Where a robot's aluminium side panel meets its moulded end cover, the two must stay flush without visible screws. The cover has a tongue 2.5 mm thick that slips behind the panel. Your part, fixed inside the panel, holds the tongue against it.

Datum is the seam on the panel's inner face. The tongue reaches up to 14 mm behind the panel and stands 142 mm high. It arrives lengthwise, pushed in blind by a fitter, and needs about 0.35 mm of air on each side to allow for paint and moulding scatter.

The panel is 2 mm thick, painted after your part is on, and its outside must show no holes or fasteners. Someone leaning on the cover's corner presses with about 50 N. There are four seams on each robot, 6,000 pieces a year.

What's wanted is a narrow pocket, open toward the seam. A strip of sheet with a step in it makes one together with the panel. I use 5052-H32 aluminium, 1.5 mm: it bends without cracking and can be spot-welded to the panel, so no fastener shows. One electrode has to bear on the panel's outside: make that one broad and flat, and dress any mark before painting.

The foot is 17 mm wide and lies flat on the panel from 45 to 28 mm behind the seam, which leaves room for the welding electrode. The strip then steps inward by 3.2 mm: the 2.5 mm tongue plus 0.35 on each side. This gap is reached 18 mm behind the seam, so the tongue's tip has 4 mm to spare.

Near the seam the strip flares out again, to 6.4 mm at 8 mm beyond it. That funnel catches the tongue when the fitter can't see it.

The clip is 132 mm long, a little shorter than the tongue, so it supports nearly the whole tongue. All bends run the same way along the piece, which suits the brake.

The model, in CadQuery:

```python
"""Seam clip."""

import cadquery as cq

LAP_T = 2.5
LAP_L = 14
LAP_PLAY = 0.35
SEAM_CLIP_T, SEAM_CLIP_H = 1.5, 132


def folded(path, thickness, width):
    """Bent sheet that lies left of a path, centred on the XZ plane. The inside radius is one thickness."""
    points = [cq.Vector(*p) for p in path]
    ways = [(b - a).normalized() for a, b in zip(points, points[1:])]
    near, far, bends = [], [], []
    for point, before, after in zip(points, ways[:1] + ways, ways + ways[-1:]):
        turn = before.cross(after).z
        other = point + cq.Vector(0, 0, 1).cross(before + after) * (thickness / (1 + before.dot(after)))
        near.append((point.x, point.y))
        far.append((other.x, other.y))
        if abs(turn) > 1e-9:
            outside, inside = (near[-1], far[-1]) if turn > 0 else (far[-1], near[-1])
            bends += [(outside, 2 * thickness), (inside, thickness)]

    sheet = cq.Workplane("XZ").polyline(near + far[::-1]).close().extrude(width / 2, both=True)
    for (x, z), radius in bends:
        sheet = sheet.edges("|Y").edges(cq.selectors.NearestToPointSelector((x, 0, z))).fillet(radius)
    return sheet


SEAM_GROOVE = LAP_T + 2 * LAP_PLAY
SEAM_CLIP_PATH = [(-LAP_L - 31, 0), (-LAP_L - 14, 0), (-LAP_L - 4, SEAM_GROOVE), (-2, SEAM_GROOVE), (8, 2 * SEAM_GROOVE)]

result = folded(SEAM_CLIP_PATH, SEAM_CLIP_T, SEAM_CLIP_H)
```
